A toy's turret turns on a hollow plastic spigot that passes down through the deck. Something must hold it there when a child lifts the whole toy by the turret.

Datum: the turret's axis and the spigot's lower end.
- The spigot is 25 mm across. Three bosses in it take 2.2 mm tapping screws from below, 9.6 mm from the axis and 120° apart.
- The deck, of ABS, has a 25.4 mm hole in a collar 31 mm across. The collar's underside lies 0.2 mm above the datum.
- Two motor leads pass through the middle. Their plugs, 7.4 x 5 mm, must go through at assembly.
- Load: 40 N, pulling the deck down against this part.
- It turns with the turret, slowly, against the deck. Drips are possible.
- A gear case leaves room up to radius 19.
- 30,000 a year.

A flat ring does all of this. I stamp it from 1.2 mm galvanised sheet, whose zinc protects the faces against drips without a later coating.

The outside diameter is 32 mm, so the ring covers the whole underside of the deck's collar, about 2.8 mm all round, and stays inside the 19 mm radius. The hole is 12 mm; the plugs measure 9 mm across their corners. Three holes of 2.4 mm take the screws.

Plain stamping would leave square edges with a burr on them. The leads twist in the 12 mm hole and a child's finger can reach the rim, so the edges of both have a 0.2 mm radius, coined in the die. The flat that remains reaches 15.8 mm from the axis, still past the collar's 15.5 mm.

When the toy is lifted, the deck bears on the ring about 4.5 mm outside the screw circle. 40 N at 4.5 mm is 180 N mm, spread over some 53 mm of metal between the holes, which gives about 14 MPa. Steel has ample reserve even if the child pulls to one side and loads one edge.

The ring is screwed to the spigot's end, 0.2 mm clear of the deck, so tightening the screws doesn't clamp the turret.

The model, in CadQuery:

```python
"""Pan retainer. z runs up from its underside; its top, at 1.2 mm, meets the spigot's lower end."""

import cadquery as cq

CLEAR = 2.4
CABLE_WAY = 12
RETAINER = 32
RETAINER_THICK = 1.2
RETAINER_SCREW_CIRCLE = 9.6
COINED_EDGE = 0.2  # radius that takes the burr off

result = (
    cq.Workplane("XY")
    .circle(RETAINER / 2)
    .circle(CABLE_WAY / 2)
    .extrude(RETAINER_THICK)
    .edges("%CIRCLE")
    .fillet(COINED_EDGE)  # the rim and the leads' hole, not the screws' holes
    .copyWorkplane(cq.Workplane("XY"))
    .polarArray(RETAINER_SCREW_CIRCLE, 60, 360, 3)
    .circle(CLEAR / 2)
    .cutThruAll()
)
```
